- The part passes a gloved finger's push through a drone's top cover to a small switch.
- Datum: top of the switch's plunger, on its upright axis. The plunger is 3.5 mm across, moves 0.25 mm and needs 1.6 N.
- The switch's body is 6 x 6 mm; its top lies 1.5 mm below the datum.
- The cover's opening is 10.4 x 14.4 mm, longer across the aircraft. Its guide ends in a rim 0.7 mm below the datum, about 13 x 17 mm outside. The part may use the area under the rim at the sides and rear; at the front the cover's wall is in the way.
- The outer skin crosses the axis about 4 mm above the datum and falls 21° toward the nose.
- The part must not fall out, nor hold the switch down at any tolerance.
- Outdoor use; 6,000 a year.

A key of 10 x 14 mm at its foot leaves 0.2 mm on each side in the opening; its 1° of draft widens that to about 0.3 mm at the top. It is moulded in polycarbonate, which is stiff and takes knocks.

A 1.2 mm flange at the sides and rear catches under the guide's rim, so the key can't come out. At the front it projects only 0.1 mm, because the wall is close. The flange rests 0.4 mm below the rim. That gap keeps tolerances from pressing the switch.

The key reaches below the top of the switch's body, so it is hollow, with a 7.6 x 11.6 mm opening that clears the body by 0.8 mm at the nearest sides. A stem in the hollow, 3.2 mm across and 2.3 mm long in the middle, meets the plunger.

The top is cut at 21° to follow the skin. A dimple 0.5 mm deep marks the middle for the finger.

Over a flat-roofed hollow the plastic would grow from 1.7 mm at the front to 4.5 mm at the rear, beside walls of 1.2 mm, and the key would sink at the top or hold voids. So the hollow's roof slopes with the top, 1.7 mm below it, measured upright. The dimple leaves only about 1.1 mm over the stem, where a solid one would sink too, so the stem is a cross of two ribs, 3.2 mm long and 0.6 mm thick.

The model, in build123d:

```python
"""Power button. z points up and the nose lies toward -x. The top of the switch's plunger is at x = -84, y = 0, z = 17.6."""

from build123d import *

DRAFT = 1
RIB_DRAFT = 0.6
BUTTON_X, BUTTON = -84, (10, 14)
BUTTON_STOP_Z = 16.5
BOARD_Z, BOARD_T = 11, 1.6


def outline(points, radius=0):
    """A closed outline with rounded corners."""
    turn = sum(a[0] * b[1] - a[1] * b[0] for a, b in zip(points, [*points[1:], points[0]]))
    with BuildSketch() as sketch:
        Polygon(*(points if turn > 0 else points[::-1]), align=None)
        if radius:
            fillet(sketch.vertices(), radius)
    return sketch.sketch


def panel(x0, x1, y0, y1, radius=0):
    return outline([(x0, y0), (x1, y0), (x1, y1), (x0, y1)], radius)


def drafted(sketch, z0, z1, angle=DRAFT):
    """The sketch raised or sunk from z0 to z1, narrowing on the way by the draft angle."""
    solids = []
    for face in sketch.faces():
        solid = Solid.extrude(face, (0, 0, abs(z1 - z0)))
        if angle:
            solid = solid.draft([f for f in solid.faces() if abs(f.normal_at().Z) < 0.5], Plane.XY, angle)
        solids.append(Pos(0, 0, z0) * (solid if z1 > z0 else solid.mirror(Plane.XY)))
    return solids[0] if len(solids) == 1 else Compound(solids)


def button_plan(grow=0):
    return panel(BUTTON_X - BUTTON[0] / 2 - grow, BUTTON_X + BUTTON[0] / 2 + grow, -BUTTON[1] / 2 - grow, BUTTON[1] / 2 + grow, 1.5 + grow)


switch_top = BOARD_Z + BOARD_T + 5
flange = panel(BUTTON_X - BUTTON[0] / 2 - 0.1, BUTTON_X + BUTTON[0] / 2 + 1.2, -BUTTON[1] / 2 - 1.2, BUTTON[1] / 2 + 1.2, 2.7)
with BuildPart() as button:
    add(drafted(button_plan(), BUTTON_STOP_Z, 26))
    face = Pos(BUTTON_X, 0, 21.6) * Rot(0, -21, 0)
    split(bisect_by=Plane(face), keep=Keep.BOTTOM)
    add(drafted(flange, BUTTON_STOP_Z, BUTTON_STOP_Z - 1.2, 0))
    roof = Plane(Pos(0, 0, -1.7) * face)  # the hollow's roof follows the top, to keep the plastic even
    add(drafted(button_plan(-1.2), BUTTON_STOP_Z - 1.2, BUTTON_STOP_Z + 6).split(roof, Keep.BOTTOM), mode=Mode.SUBTRACT)
    add([drafted(panel(BUTTON_X - x, BUTTON_X + x, -y, y), BUTTON_STOP_Z + 4.2, switch_top, RIB_DRAFT) for x, y in ((1.6, 0.3), (0.3, 1.6))])  # stem: a cross of thin ribs, which starts inside the roof
    add(face * Solid.make_sphere(5, Plane((0, 0, 4.5))), mode=Mode.SUBTRACT)  # dimple for the finger

result = button.part
```
